A hollow rotor shaft ends in a vacuum valve. Its open centre must be shut off from the valve's dust, and the rotor must be earthed. One part does both, turning with the shaft at up to 250 rpm.

Distances run backwards along the axis from the shaft's end face at the valve:
- In the shaft: a counterbore 18 across and 6 deep, then a 16 mm bore.
- The part passes through valve discs with 16 and 17 mm bores. The first is screwed flat against the shaft's end face, so nothing wider than its bore may stand out of the counterbore there.
- It runs without touching in the fixed cover's 15.4 mm bore, from 15 to 31.5.
- A carbon-fibre earthing ring for a 15 mm shaft lies from 31.5 to 36.5. It needs a bare, smooth, conducting surface.
- Nothing may stand out beyond 37.
- At least 10 mm must stay open through the middle.
- Dry room air; 120 a year.

The earthing ring asks for clean metal that stays clean, which rules out anodised or painted surfaces. Stainless 303 needs no coating and turns well, so the whole part comes from bar on a lathe.

It is a tube with a head. The head is 18.04 across and 5.9 long, a press fit of 0.04 in the shaft's counterbore, which holds it and makes the electrical contact. From there the tube runs back at 15 mm, the size of the earthing ring, and leaves 0.2 all round in the cover. That narrow, long gap slows dust without a rubbing seal.

The head is 0.1 shorter than its counterbore is deep. A head of the full 6 would leave nothing for tolerances: slightly too long, it would lift the valve disc off the shaft's face. Pressed home, the head has its step 0.1 inside that face. With the head 0.05 too long and the counterbore 0.05 too shallow, the step comes flush and still doesn't lift the disc.

The tube ends 36.5 behind the shaft's face: it passes right through the earthing ring and stays 0.5 inside the limit. A 12 mm bore leaves 1.5 of wall and more than the 10 asked for. At the head the bore widens in a 2 mm chamfer to meet the shaft's 16.

CAD program (OpenSCAD, mm):

```openscad
// Bore liner.
//
// z = 0 is the tube's rear end, and z runs forwards into the shaft, whose end face lies at z = 36.5.
// VALVE_Z and LINER_Z are counted from the rear limit, 37 behind that face.

$fn = 96;

LEAD = 0.5;  // lead-in of seats and spigots
MOUTH = 0.3;  // chamfer on the bore's rear edge and the head's front edge
PRESS = 0.04;
BORE_R = 8;
VALVE_Z = 33;
VALVE_T = 4;
VALVE_ROOF = VALVE_Z + VALVE_T;
LINER_D = 15;
LINER_BORE = 12;
LINER_Z = 0.5;
LINER_HEAD_D = 18;
LINER_HEAD_L = 6;  // depth of the shaft's counterbore
LINER_HEAD_SINK = 0.1;  // the head's step stays so far inside the shaft's face, clear of the valve disc

module liner() {
    bore_r = LINER_BORE / 2;
    tube_r = LINER_D / 2;
    head_r = (LINER_HEAD_D + PRESS) / 2;
    step = VALVE_ROOF + LINER_HEAD_SINK;
    front = VALVE_ROOF + LINER_HEAD_L;

    translate([0, 0, -LINER_Z])
        rotate_extrude()
            polygon([
                [bore_r, LINER_Z + MOUTH],
                [bore_r + MOUTH, LINER_Z],
                [tube_r - LEAD, LINER_Z],
                [tube_r, LINER_Z + LEAD],
                [tube_r, step],
                [head_r, step],
                [head_r, front - MOUTH],
                [head_r - MOUTH, front],
                [BORE_R, front],
                [bore_r, front - (BORE_R - bore_r)]
            ]);
}

liner();
```
